Wires leave a hollow steel shaft through a milled slot, and its edge would cut them. Line the slot.

The slot is 12 mm along the shaft and 8 mm across, with round ends, in a collar 21 mm in diameter. It opens into a 7.5 mm bore. The collar is 14.3 mm long; from its end on the hub side the slot's centre is 7.2 mm away. A hub sits against that end and a spring against the other, so nothing may stand past either.

Three wires of 1.9 mm and cables of 2.8 and 2.0 mm pass through, bending out of the bore as they do. One cable is fed through with its plug on, 5.6 × 2.9 mm. Nothing moves afterwards apart from vibration. Allow for 125 °C, and 10,000 a year.

Rubber suits an edge that must not cut, and EPDM stands 125 °C. It is pressed and cured in a simple mould, with a core for the opening.

The sleeve is 12.08 × 8.08 mm, so the slot grips it lightly. Moulded rubber can come out 0.2 mm smaller, which would leave it loose, so it is glued in as well. With a 0.9 mm wall the opening is 10.2 × 6.2 mm, which passes the 5.6 mm plug and then leaves the wires loose.

It reaches 6.2 mm in from the collar's outside, to 4.3 mm from the axis. That stops about half a millimetre short of the bore, so it doesn't narrow the way for the wires there. But it also leaves the slot's steel edge at the bore bare, just where the wires bend, and vibration can rub them through on it. So the shaft's designer is asked to round that edge: to 0.5 mm at the slot's two ends, which the wires bend over, and to 0.2 mm along its sides. At the ends the sleeve stops 0.55 mm from the bore, so the larger radius fits between them. No wires should go into a shaft that lacks this rounding.

A flange 13.8 mm long and 0.9 thick keeps it from being pulled in. It just fits the collar, with 0.3 mm to the hub and 0.2 to the spring. The outer edges are rounded where the wires turn away.

CAD program (build123d, mm):

```python
"""Port grommet."""

from functools import cache
from build123d import *

PORT_W = 8
PORT_L = 12
GROMMET_T, GROMMET_DEPTH, RUBBER_PRESS = 0.9, 6.2, 0.04


@cache
def make_port_grommet():
    """Lines the shaft's slot and keeps the wires off its outer edge. z = 0 is the collar's outside at the slot's centre, +z points away from the shaft, and x runs along it."""
    with BuildPart() as grommet:
        with BuildSketch():
            SlotOverall(PORT_L + 2 * RUBBER_PRESS, PORT_W + 2 * RUBBER_PRESS)
        extrude(amount=-GROMMET_DEPTH)
        chamfer(grommet.edges().group_by(Axis.Z)[0], 0.3)
        with BuildSketch():
            SlotOverall(PORT_L + 2 * GROMMET_T, PORT_W + 2 * GROMMET_T)
        extrude(amount=GROMMET_T)
        with BuildSketch():
            SlotOverall(PORT_L - 2 * GROMMET_T, PORT_W - 2 * GROMMET_T)
        extrude(amount=GROMMET_DEPTH, both=True, mode=Mode.SUBTRACT)
        fillet(grommet.edges().group_by(Axis.Z)[-1], 0.5)
    return grommet.part


result = make_port_grommet()
```
